- Two of these face each other and form a sprung jaw. It leads the fuse tube's cap to its seat and grips it as a second contact.
- Datum: the jaw's mid-plane and the seat under the blades' feet.
- Fixing point: M5 screw 6 mm from the mid-plane. A stop plate, 26 mm wide across the jaw, lies over both feet.
- Cap: collar 27 mm across, centre 44 mm above the seat, arriving from above up to 12 mm off centre. Along the tube, the collar spans 2.5 to 12.5 mm from the screw, on the hinge side.
- A steel clasp stands outside, inner walls 21.6 mm from the mid-plane. Its lips press inward 58 mm above the seat, 15 mm from the mid-plane.
- Grip: about 12 N a side. The tube sinks some 22 mm toward the hinge before it swings out, and the collar must be free by then.
- A 3 mm copper arcing rivet sits near the tip.
- Outdoors; 6,000 a year.

Phosphor bronze is springy and still conducts, and silver keeps the contact face clean. The blade is a 20 × 1.5 mm strip, cut by laser and bent four times at a 3 mm inside radius, twice the thickness, which hard bronze needs.

From the foot it rises 18 mm off the mid-plane. That puts the bend outside the stop plate's edge at 13 mm and keeps the leg inside the clasp. It then steps in to a flat whose inner face is 13.5 mm out, the collar's radius. The flat runs from 31 to 64 mm high, so collar and clasp both bear on it.

Above, the blade flares 32 degrees to about 33 mm. A collar 12 mm off centre reaches 25.5 mm and is still caught.

The strip is centred on the screw and overlaps the collar by 7.5 mm, so a 22 mm sink frees it. Even if the blade alone resisted the 12 N, its foot would see 12 × 43.5 / 7.5 = 70 MPa, low for this bronze. The rivet's hole is 9 mm from the rounded tip.

The model, in build123d:

```python
"""Guide blade. One side of the jaw that leads the cap to its socket and is its second contact."""

from math import cos, radians, sin
from build123d import *

CLEAR = {3: 3.1, 5: 5.5, 8: 9}
LEAF_T = 1.5
JAW_W = 20
JAW_R = 3
JAW_HALF = 18
JAW_KNEES = (21, 31, 64)
JAW_FLARE = 36
FLARE_ANGLE = 32
JAW_SCREW_Y, ARC_RIVET_END = 6, 9
JAW_GAP = 27  # grips the cap's collar with 12 N a side, and keeps contact for the first 20 of the cap's way out
SIDE_PLAY = 0.4


def polar(start, length, angle):
    return start[0] + length * cos(radians(angle)), start[1] + length * sin(radians(angle))


def beside(points, gap):
    """The corners of a line that runs that far to the left of another."""
    left = [(Vector(b) - Vector(a)).normalized().rotate(Axis.Z, 90) for a, b in zip(points, points[1:])]
    return [Vector(p) + (a + b) * gap / (1 + a.dot(b)) for p, a, b in zip(points, [left[0], *left], [*left, left[-1]])]


def strip(plane, points, thickness, radius, width):
    """Sheet bent along a centre line, with that inside radius."""
    left, right = beside(points, thickness / 2), beside(points, -thickness / 2)
    with BuildPart() as sheet:
        with BuildSketch(plane) as section:
            Polygon(*right, *reversed(left), align=None)
            for i in range(1, len(points) - 1):
                turns_left = (left[i] - left[i - 1]).cross(left[i + 1] - left[i]).Z > 0
                for corner, inside in ((left[i], turns_left), (right[i], not turns_left)):
                    fillet(section.vertices().sort_by_distance(corner)[0], radius if inside else radius + thickness)
        extrude(amount=width / 2, both=True)
    return sheet.part


def corners(part, thickness, axis, end):
    """The edges through the sheet at one end of a piece."""
    short = part.edges().filter_by(GeomType.LINE).filter_by(lambda e: abs(e.length - thickness) < 1e-3)
    return short.group_by(axis)[end]


ARC_RIVET = Pos(0, (JAW_GAP + LEAF_T) / 2, JAW_KNEES[2]) * Rot(-90 - FLARE_ANGLE, 0, 0) * Pos(0, ARC_RIVET_END - JAW_FLARE, LEAF_T / 2)

waist = (JAW_GAP + LEAF_T) / 2
path = [(SIDE_PLAY, LEAF_T / 2), (JAW_HALF, LEAF_T / 2), *zip((JAW_HALF, waist, waist), JAW_KNEES)]
with BuildPart() as blade:
    add(strip(Plane.YZ, [*path, polar(path[-1], JAW_FLARE, 90 - FLARE_ANGLE)], LEAF_T, JAW_R, JAW_W))
    fillet(corners(blade, LEAF_T, Axis.Z, -1), ARC_RIVET_END)
    with Locations((0, JAW_SCREW_Y)):
        Hole(CLEAR[5] / 2)
    with Locations(ARC_RIVET):
        Hole(CLEAR[3] / 2, LEAF_T)

result = blade.part
```
